Two of a toy quadcopter's four rotors turn anticlockwise, seen from above, and this is their propeller. Heights count from the body's seam, on the rotor's axis.
- Lift: 28 g at 4,900 rpm in hover, 44 g at 6,200 rpm; torque up to 4.8 mN m.
- It slides down on a driver 4 mm across, which tapers 0.6 degrees a side from its collar at 8.0 mm to its top at 18 mm. A flat, 1.6 mm from the axis, begins at 9.2 mm.
- One 1.4 × 4 mm screw enters from the flat's side at 15 mm.
- The next rotor's axis is 150 mm away, with a propeller of the same size.
- A motor cap 13 mm high reaches from 5 to 15 mm off the axis.
- The whole must stay under 34 mm.
- It hits walls and furniture, and is replaced by parents.
- Yearly need: 400,000.

For little power the propeller should be as large as its neighbour allows. At 137 mm across, two discs stay 13 mm apart. It is moulded in polypropylene, which bends in a crash where a stiffer plastic would chip.

The inner blade moves slowly and the tip fast, so the blade angle falls from about 18 degrees at 13 mm radius to 8 at the tip. The chord is about 18 mm at 13 mm radius and just under 10 mm at the tip. The blade is thickest in mid-chord, 1.5 mm at the root and 1.05 mm at the tip, and thins toward its edges. Its mid-plane lies at 21.5 mm; the lowest edge, at 16.5 mm, clears the motor cap by 3.5 mm.

The hub is 6.2 mm across, with a bore that follows the driver's taper and flat with 0.04 mm of play. The flat takes the torque and turns the screw hole to its place. The screw's head rests on a flat seat sunk 0.35 mm into the hub, and a rounded spinner closes the top at 25 mm.

The model, in CadQuery:

```python
"""Propeller A."""

import math
import cadquery as cq

DRAFT, FINE_DRAFT = 1.0, 0.6
TOWER_TOP = 7
ADAPTER_Z, ADAPTER_D, ADAPTER_FLAT, ADAPTER_TOP, COLLAR_H = TOWER_TOP + 0.02, 4, 1.6, 18, 1
PROP_R, BLADE_Z, SPINNER_TOP, PROP_HUB_D, CROSS_SCREW_Z = 68.5, 21.5, 25, 6.2, 15
CRANK, ROOT_EDGE, TIP_EDGE = (13, -12), 6.3, 4.8
BLADE_PITCH, BLADE_THICK = (21, 8), (1.5, 1.05)  # at the hub and at the tip
BLADE_EDGE, CAMBER = 0.65, 0.06
PROP_SCREW = (1.4, 4)


def tan(degrees):
    return math.tan(math.radians(degrees))


def turned(points):
    """A solid of revolution about z from (radius, height) corners."""
    return cq.Workplane("XZ").polyline(points).close().revolve(360, (0, 0), (0, 1))


def blade_curve(x, lift):
    """Across the blade at that radius: its camber line, lifted by that share of the thickness."""
    root, out = math.tanh(x / 6), abs(x) / PROP_R
    along = lambda pair: pair[0] + (pair[1] - pair[0]) * out
    middle, half = -3.5 * root * (1 - out), 10 - 5 * out
    points = []
    for y in range(-15, 16, 3):
        k = (y - middle) / half
        thick = BLADE_EDGE + (along(BLADE_THICK) - BLADE_EDGE) * math.exp(-1.2 * k * k)
        bow = 2 * half * CAMBER * root * root * (1 - math.exp(-k * k))
        points.append(cq.Vector(x, y, BLADE_Z + y * tan(along(BLADE_PITCH)) * root - bow + lift * thick))
    return cq.Edge.makeSpline(points, parameters=[float(i) for i in range(len(points))])


def blade_sheet():
    """The twisted sheet of both blades, between two curves for each radius."""
    sections = []
    for x in range(-72, 73, 4):
        a, b = blade_curve(x, 0.5), blade_curve(x, -0.5)
        sections.append(cq.Wire.assembleEdges([
            a,
            cq.Edge.makeLine(a.endPoint(), b.endPoint()),
            b,
            cq.Edge.makeLine(b.startPoint(), a.startPoint()),
        ]))
    return cq.Workplane(obj=cq.Solid.makeLoft(sections))


def planform():
    half = [(1, ROOT_EDGE + 0.1), (PROP_R, TIP_EDGE), (PROP_R, -TIP_EDGE), CRANK, (4, -ROOT_EDGE + 0.3)]
    return (
        cq.Workplane("XY", origin=(0, 0, 10))
        .polyline([*half, *((-x, -y) for x, y in half)])
        .close()
        .extrude(20)
        .edges("|Z")
        .filter(lambda e: abs(e.Center().x) > PROP_R - 1)
        .fillet(3)
        .edges("|Z")
        .filter(lambda e: 3 < abs(e.Center().x) < CRANK[0] + 1)
        .fillet(2)
    )


PROP_Z = ADAPTER_Z + COLLAR_H
SCREW_SEAT = PROP_HUB_D / 2 - 0.35
ADAPTER_TIP_R = ADAPTER_D / 2 - (ADAPTER_TOP - PROP_Z) * tan(FINE_DRAFT)


def adapter_flat(play=0, higher=0):
    y, tip, root = ADAPTER_FLAT + play, PROP_Z + 1.2 + higher, ADAPTER_TOP + 1
    return (
        cq.Workplane("YZ")
        .polyline([(y, tip), (6, tip), (6, root), (y - (root - tip) * tan(FINE_DRAFT), root)])
        .close()
        .extrude(5, both=True)
    )


def prop_socket():
    """The hub's bore, flatted for the adapter, and its coring"""
    r, play = ADAPTER_D / 2, 0.04
    bore = turned([(0, PROP_Z - 1), (r + 0.3, PROP_Z - 1), (r + 0.3, PROP_Z), (r + play, PROP_Z + 0.4),
                   (ADAPTER_TIP_R + play, ADAPTER_TOP + 0.4), (0, ADAPTER_TOP + 0.4)]).cut(adapter_flat(play, 0.3))
    core_r, core_top = 2.6 / 2, SPINNER_TOP - 1.7
    core = turned([(0, ADAPTER_TOP), (core_r + (core_top - ADAPTER_TOP) * tan(DRAFT), ADAPTER_TOP),
                   (core_r, core_top), (0, core_top)])
    return bore.union(core)


def prop_screw_hole():
    shank = cq.Workplane("XZ", origin=(0, 0, CROSS_SCREW_Z)).circle((PROP_SCREW[0] + 0.15) / 2).extrude(-6)
    head = cq.Workplane("XZ", origin=(0, SCREW_SEAT, CROSS_SCREW_Z)).circle(3 / 2).extrude(SCREW_SEAT - 6)
    return shank.union(head)


def make_propeller_a():
    """Turns anticlockwise, seen from above. The letter that is printed on it, by which it is fitted, is left off."""
    r = PROP_HUB_D / 2

    # The spinner's dome is level at its top
    dome_r, dome_z = r + 0.05, BLADE_Z + 0.9
    dome_h = SPINNER_TOP - dome_z
    sphere_r = (dome_r**2 + dome_h**2) / (2 * dome_h)
    middle = math.atan2(dome_h, dome_r)

    hub = (
        cq.Workplane("XZ")
        .moveTo(0, PROP_Z)
        .lineTo(r - 0.1, PROP_Z)
        .lineTo(r + 0.1, BLADE_Z)
        .lineTo(dome_r, dome_z)
        .threePointArc(
            (sphere_r * math.sin(middle), SPINNER_TOP - sphere_r * (1 - math.cos(middle))),
            (0, SPINNER_TOP),
        )
        .close()
        .revolve(360, (0, 0), (0, 1))
    )
    return (
        blade_sheet()
        .intersect(planform())
        .union(hub)
        .cut(prop_socket())
        .cut(prop_screw_hole())
    )


result = make_propeller_a()
```
